- Closes the front end of a mobile robot's upper tier, between an electronics tray and the deck.
- Datum: the floor under the machine's centre; y points to the end being covered.
- Tray: z 215 to 219, edge at y 386, with 4.5 mm holes at (±70, 368) for M4 × 12 screws from below.
- Deck: underside at z 292, reaching out to y 397. The cover must come off with the deck in place.
- A cabinet's floor lies on the deck, from z 300 up, and reaches out to y 405.
- Corner covers begin at x ±123.
- Screw heads 2.2 mm high stand on the tray at (±100, 346).
- A scanner looks out underneath: nothing below z 210. Nothing beyond y 410.
- Indoor use, with light knocks. 20 a year.

Since the deck stays on, the cover has to slide out horizontally. It therefore ends at z 291, 1 mm below the deck. The cabinet's floor leaves no room for a lip over the deck, but it overhangs the 2 mm slit between the deck's edge and the inside of the face.

It is printed in PA12 powder and painted; twenty a year would never repay a mould. The shell is 3 mm thick and 244 mm wide, which leaves 1 mm to each corner cover. Its face stands at y 402 with bevelled ends, and its lower edge at z 213 hides the tray's edge.

A 3 mm flange lies on the tray and reaches in to y 360, short of the screw heads at y 346. Two blocks on it, 10 mm high, hold melted-in M4 inserts 8 mm long. A 12 mm screw through the 4 mm tray fills them exactly. With the two screws out from below, the cover draws forward.

CAD program (FreeCAD, mm):

```python
"""End cover."""

import FreeCAD as App
import Part
from FreeCAD import Vector

DECK_TOP = 300
DECK_T = 8
TRAY_Z, TRAY_T = 215, 4
WALL = 3
UPPER_Z = 213
COVER_TOP = DECK_TOP - DECK_T - 1
END_ROWS = [(UPPER_Z, 122, 103, 387, 391, 402), (COVER_TOP, 122, 85, 387, 391, 402)]
END_SCREW = (70, 368)
INSERT_D = 5
INSERT_BOSS = 10
TRAY_TOP = TRAY_Z + TRAY_T


def pair(x, y):
    return [(x, y), (-x, y)]


def pierce(shape, points, d):
    """Upright holes right through the shape."""
    return shape.cut([Part.makeCylinder(d / 2, 2000, Vector(x, y, -1000)) for x, y in points])


def apron(rows, inset=0):
    """The body of a middle cover, with bevelled ends; with an inset, the room behind it."""
    sections = []
    for z, span, face, back, shoulder, front in rows:
        half = [(span - inset, back - inset), (span - inset, shoulder - 0.7 * inset), (face - 0.4 * inset, front - inset)]
        points = [Vector(x, y, z) for x, y in half + [(-x, y) for x, y in half[::-1]]]
        sections.append(Part.makePolygon(points + points[:1]))
    return Part.makeLoft(sections, True, True)


def upper_cover(rows, screw):
    """Apron, the flange that lies on the tray, and two bosses for inserts."""
    _, _, face, _, _, front = rows[0]
    shell = apron(rows).cut(apron(rows, WALL))
    width = 2 * face - 10
    depth = front - screw[1] + 7
    back = front - 1 - depth
    flange = Part.makeBox(width, depth, WALL, Vector(-width / 2, back, TRAY_TOP))
    bosses = [Part.makeBox(12, depth, INSERT_BOSS, Vector(x - 6, back, TRAY_TOP)) for x, _ in pair(screw[0], 0)]
    cover = shell.multiFuse([flange] + bosses).removeSplitter()
    return pierce(cover, pair(*screw), INSERT_D)


def make_end_cover():
    return upper_cover(END_ROWS, END_SCREW)


result = make_end_cover()
Part.show(result)
```
